Each robot has two carriages, each with a deck on its upright 15 mm plate, one deck laid out as the other's mirror image; 800 a year. x runs from the plate's back face, positive through the plate; u runs sideways from the arm's middle. Three M6 screws enter the plate's top edge at x = 7.5, u = -32, 19, 41. A belt drive hangs below on two M6 screws at x = -94.5, u = -24 and 38; its belt pulls sideways with up to 945 N, 97 mm under the deck. On top stand two cover blocks (M4; x = -225 and -52, u = 97), a circuit board (M3; x = -155.5 and -68.5, u = 81.5 and 112.5), an arm chain's foot (M4; x = -23, u = 87 and 111) and the end of a cable chain (M4; x = -205 and -169, u = 140). Motor cables and a switch lead must pass down through it, between the drive and the board.

The deck is an 8 mm plate of 6061, milled to outline and anodised. The belt's pull gives 945 N x 97 mm = 92 N m on the hanging drive, or about 1.5 kN on one of its two M6 screws, 62 mm apart, whichever way it pulls.

The two decks are laid out as mirror images, but a flat plate becomes its own mirror image when turned over. So every thread goes right through and no hole is counterbored, and one part number serves both sides.

The outline follows what stands on it. It is 176 mm wide over most of its length, and a tab at the rear reaches out to u = 162 for the cable chain's end. Two windows with 12 mm corners let the cables through, 124 x 36 mm for the motors and 50 x 87 mm for the switch lead. Behind the first one a web of 12 mm remains at the rear edge.

CAD program (CadQuery, mm):

```python
"""Shelf."""

import cadquery as cq

CLEARANCE = {3: 3.4, 4: 4.5, 5: 5.5, 6: 6.6, 8: 9, 10: 11, 12: 13.5}
GUIDE_H = 30
PLATE_T, BELT_PLANE = 15, 25
JUNCTION_BOARD = (96, 40)
CROSS_BELT_X = -32
CARRIAGE_INNER = -45
SHELF_T, SHELF_FROM, SHELF_TAB = 8, -240, (-150, 162)
CROSS_DRIVE_U = 7
DOME_U = 97
DOME_W = 50
DOME_BLOCK_X = (-225, -52)
CHAIN_U = 99
CHAIN_FOOT_X = 1
RUNNER_OUTER = 131  # u of the carriage's outer edge
CHAIN_WIDTH = 60


def both(size, middle=0):
    return middle - size, middle + size


def grid(xs, ys):
    return [(x, y) for x in xs for y in ys]


def window(x0, x1, y0, y1, radius):
    return (
        cq.Workplane("XY", origin=((x0 + x1) / 2, (y0 + y1) / 2, 0))
        .box(x1 - x0, y1 - y0, SHELF_T)
        .edges("|Z")
        .fillet(radius)
    )


tab_x, tab_u = SHELF_TAB
cross_drive_x = CROSS_BELT_X - GUIDE_H - BELT_PLANE - PLATE_T / 2
board_x, board_y = JUNCTION_BOARD[0] / 2 - 4.5, JUNCTION_BOARD[1] / 2 - 4.5

shelf_screws = [(PLATE_T / 2, u) for u in (-32, 19, 41)]
cross_drive_screws = grid([cross_drive_x], both(31, CROSS_DRIVE_U))
dome_block_screws = grid(DOME_BLOCK_X, [DOME_U])
board_studs = grid(both(board_x, -112), both(board_y, DOME_U))
chain_foot_screws = grid([CHAIN_FOOT_X - 24], both(12, CHAIN_U))
chain_end_screws = grid(both(CHAIN_WIDTH / 2 - 12, -187), [DOME_U + DOME_W / 2 + 3 + 15])

shelf = (
    cq.Workplane("XY")
    .workplane(offset=-SHELF_T / 2)
    .polyline([
        (SHELF_FROM, CARRIAGE_INNER), (PLATE_T, CARRIAGE_INNER), (PLATE_T, RUNNER_OUTER),
        (tab_x, RUNNER_OUTER), (tab_x, tab_u), (SHELF_FROM, tab_u),
    ])
    .close()
    .extrude(SHELF_T)
)
shelf = shelf.edges(cq.selectors.NearestToPointSelector((tab_x, RUNNER_OUTER, 0))).fillet(9)
shelf = shelf.edges("|Z").edges(">X").fillet(2)
shelf = shelf.edges("|Z").edges("<X or >Y").fillet(6)

shelf = shelf.cut(window(-228, -104, 32, 68, 12))  # for the motors' cables
shelf = shelf.cut(window(-75, -25, -25, 62, 12))

shelf = (
    shelf.faces(">Z")
    .workplane(origin=(0, 0, 0))
    .pushPoints(shelf_screws + cross_drive_screws)
    .hole(CLEARANCE[6])
    .pushPoints(dome_block_screws + chain_foot_screws + chain_end_screws)
    .hole(4)
    .pushPoints(board_studs)
    .hole(3)
)

result = shelf
```
